Twenty tape feeders each hook onto a round 8 mm bar behind their table. This part carries the bar. It mounts on the table's rear edge, a flat aluminium face 20 mm high and 574 mm wide. The bar's centre is 18 mm behind that face and level with its middle. The slots are at 21 mm pitch in a row 420 mm long, centred on the table. Each hook drops in at the middle of its slot and needs 8 mm free between the bar and whatever is in front of it, and 6 mm below the bar. Supports can therefore stand only near the boundaries between slots. Nothing may reach below the table's underside, where the sockets' bracket sits. On a 10 degree slope the feeders pull the bar away from the table with 174 N (1,000 N x sin 10°). It works indoors and is handled daily. Quantity: 150 a year.

The bar must be held from the table's side, at places where no hook comes down. I mill a strip with lugs from one 20 x 16 mm bar of S235, so the lugs need no welding and stay in line. It is zinc-plated.

The strip is 6 mm thick. The bar's near side is 14 mm from the table, which leaves the hooks their 8 mm. Eight lugs, each 8 mm wide, stand 63 mm apart on every third slot boundary. The last is one pitch outside the row, because 420 mm is not a multiple of 63. Each lug has a round cradle 2 mm deep that sets the bar's position, and an M3 thread to hold it. The 174 N averages about 22 N per lug.

Four countersunk M5 screws fix the strip to the table. They sit between the lugs, where hooks pass, so their heads lie below the surface.

CAD program (CadQuery, mm):

```python
"""Latch strip. It lies on its back; the lugs stand between the slots and cradle the bar."""

import cadquery as cq

CLEAR = {3: 3.4, 4: 4.5, 5: 5.5, 6: 6.6, 8: 9}
SINK = {3: 6.8, 4: 9.6, 5: 11.8, 8: 18.6}
PITCH, SLOTS = 21, 20
GUIDE_X = [(i - SLOTS / 2) * PITCH for i in range(SLOTS + 1)]
TABLE_T = 20
STRIP_X, STRIP_T, LUG_W, LUG_H = (-224, 248), 6, 8, 16
LUG_X = [GUIDE_X[0] + 3 * PITCH * i for i in range(8)]
STRIP_SCREW_X = [x + 14 for x in LUG_X[::2]]
BAR_D, BAR_OUT = 8, 18  # a feeder's hook has 8 behind the bar and 6 below

strip = cq.Workplane("XY", origin=(STRIP_X[0], 0, 0)).box(
    STRIP_X[1] - STRIP_X[0], TABLE_T, STRIP_T, centered=(False, True, False)
)
lugs = (
    cq.Workplane("XY")
    .pushPoints([(x, 0) for x in LUG_X])
    .rect(LUG_W, TABLE_T)
    .extrude(LUG_H)
)
bar = (
    cq.Workplane("YZ", origin=(STRIP_X[0], 0, BAR_OUT))
    .circle(BAR_D / 2)
    .extrude(STRIP_X[1] - STRIP_X[0])
)

result = (
    strip.union(lugs)
    .cut(bar)
    .copyWorkplane(cq.Workplane("XY", origin=(0, 0, LUG_H)))
    .pushPoints([(x, 0) for x in LUG_X])
    .hole(3)  # M3
    .copyWorkplane(cq.Workplane("XY", origin=(0, 0, STRIP_T)))
    .pushPoints([(x, 0) for x in STRIP_SCREW_X])
    .cskHole(CLEAR[5], SINK[5], 90)
)
```
